- Middle gear for the wheel and side-brush gearboxes of a robot vacuum. The same piece serves twice in a row in each, and each must reduce 3 to 1.
- Datum: the gear's inner end face, on its axis.
- It spins on a fixed 2 mm steel pin, between posts 6.9 mm apart.
- Driven near the datum by a 12-tooth pinion, module 0.6, profile shift +0.3, 14.4 mm away.
- It drives a wheel of module 0.6 and shift −0.3 that starts 3.4 mm from the datum and is at least 3 mm wide. That wheel has 36 teeth at 14.4 mm, or 44 teeth at 16.8 mm.
- Worst place: 0.023 N m in use and 0.108 N m with the wheel stalled. Fastest place: 1,870 rpm.
- The case leaves a radius of 12.4 mm. Greased, indoors.
- Six per robot, 1.8 million a year.

Three to one from a 12-tooth pinion means 36 teeth, and because the piece repeats, it carries a 12-tooth pinion of its own. I mould both in one from acetal, which runs well on steel and on itself with grease.

Twelve teeth would be undercut at 20 degrees unless shifted by just under 0.3, so the pinion has +0.3. The wheel has −0.3, which keeps the centres at 14.4 mm. Its tips reach 11.2 mm, inside the case.

At stall the pinion's teeth carry 0.108 / 0.0036 = 30 N. Over a 3 mm mesh, with a form factor of 0.3, that is 30 / (3 × 0.6 × 0.3) = 56 MPa. This is close to acetal's yield near 65 MPa, so a stall must be short. In use it is about 12 MPa.

The wheel is 3 mm wide and the pinion 3.6 mm, which covers at least 3 mm of the next wheel. The bore is 2.2 mm. All teeth lie in one mould half, so the two rows stay concentric.

CAD program (build123d, mm):

```python
"""Cluster gear."""

from functools import cache
from math import acos, cos, degrees, pi, radians, sin, tan
from build123d import *

def polar(radius, angle, centre=(0, 0)):
    return centre[0] + radius * cos(radians(angle)), centre[1] + radius * sin(radians(angle))


SIDES = (1, -1)  # left, right
DRAFT, PLAIN_WALL = 0.6, 3  # degrees; walls up to 3 high go without
LEAD_IN = 0.4
PLAY = 0.2
FINE = 0.6
SHIFT = 0.3
BACKLASH = 0.1
PINION = 12
WHEEL = 36
FACE = 3
GEAR_PIN = 2
PINION_W = 3.6


def outline(*corners):
    """A polygon; a corner's third number is its radius."""
    with BuildSketch(mode=Mode.PRIVATE) as sketch:
        Polygon(*[corner[:2] for corner in corners], align=None)
        for x, y, radius in (corner for corner in corners if len(corner) > 2 and corner[2]):
            fillet(sketch.vertices().sort_by_distance((x, y, 0))[0], radius)
    return sketch.sketch


@cache
def teeth(module, count, shift):
    """A spur gear of 20 degrees pressure angle, with a tooth on +x."""
    pitch, pressure = module * count / 2, radians(20)
    base, tip, root = pitch * cos(pressure), pitch + module * (1 + shift), pitch - module * (1.25 - shift)
    thickness = (pi / 2 + 2 * shift * tan(pressure)) / count - BACKLASH / (4 * pitch) + tan(pressure) - pressure

    def half(radius):
        roll = acos(min(1, base / radius))
        return degrees(thickness - tan(roll) + roll)

    low = max(base, root)
    flank = (low, low + 0.4 * (tip - low), tip)
    with BuildLine(mode=Mode.PRIVATE) as tooth:
        for way in SIDES:
            ThreePointArc(*[polar(r, way * half(r)) for r in flank])
            if low > root:
                Line(polar(root, way * half(low)), polar(low, way * half(low)))
        CenterArc((0, 0), tip, -half(tip), 2 * half(tip))
        CenterArc((0, 0), root, half(low), 360 / count - 2 * half(low))
    with BuildSketch(mode=Mode.PRIVATE) as sketch:
        make_face([edge.rotate(Axis.Z, 360 * k / count) for k in range(count) for edge in tooth.edges()])
    return sketch.sketch


def prisms(sketch, z0, z1, draft=None, edge=0):
    """A sketch's faces, extruded from z0 to z1. They narrow on the way by the draft, and end in an edge of that radius."""
    draft = DRAFT * (abs(z1 - z0) > PLAIN_WALL + 1e-6) if draft is None else draft
    solids = [Solid.extrude(Pos(0, 0, z0) * face, (0, 0, z1 - z0)) for face in sketch.faces()]
    if draft:
        neutral = Plane((0, 0, z0), z_dir=(0, 0, z1 - z0))
        solids = [solid.draft([face for face in solid.faces() if abs(face.normal_at().Z) < 0.5], neutral, draft) for solid in solids]
    return [solid.fillet(edge, solid.edges().filter_by_position(Axis.Z, z1 - 0.01, z1 + 0.01)) for solid in solids] if edge else solids


def pad(sketch, z0, z1, draft=None, mode=Mode.ADD, plane=Plane.XY, edge=0):
    add([plane.location * solid for solid in prisms(sketch, z0, z1, draft, edge)], mode=mode)


def turned(*corners, at=((0, 0),), mode=Mode.ADD):
    """Revolves a profile of (radius, z) about an upright axis through each spot."""
    solid = Solid.revolve((Plane.XZ * outline(*corners)).face(), 360, Axis.Z)
    add([Pos(*spot) * solid for spot in at], mode=mode)


def holes(spots, diameter, mouth, end, lead_in=LEAD_IN):
    """Straight holes with a lead-in at the mouth."""
    way, radius = (1 if end > mouth else -1), diameter / 2
    entry = [(radius + lead_in, mouth), (radius, mouth + way * lead_in)] if lead_in else [(radius, mouth)]
    turned((0, mouth), *entry, (radius, end), (0, end), at=spots, mode=Mode.SUBTRACT)


CENTRE = [(0, 0)]


def cluster(wheel_shift, module, count, width, bore=GEAR_PIN + PLAY):
    """A wheel from z = 0, with a pinion on top."""
    with BuildPart() as gear:
        pad(teeth(FINE, WHEEL, wheel_shift), 0, FACE, 0)
        pad(teeth(module, count, SHIFT), FACE, FACE + width, 0)
        holes(CENTRE, bore, 0, FACE + width, 0.3)
    return gear.part


@cache
def make_cluster_gear():
    return cluster(-SHIFT, FINE, PINION, PINION_W)


result = make_cluster_gear()
```
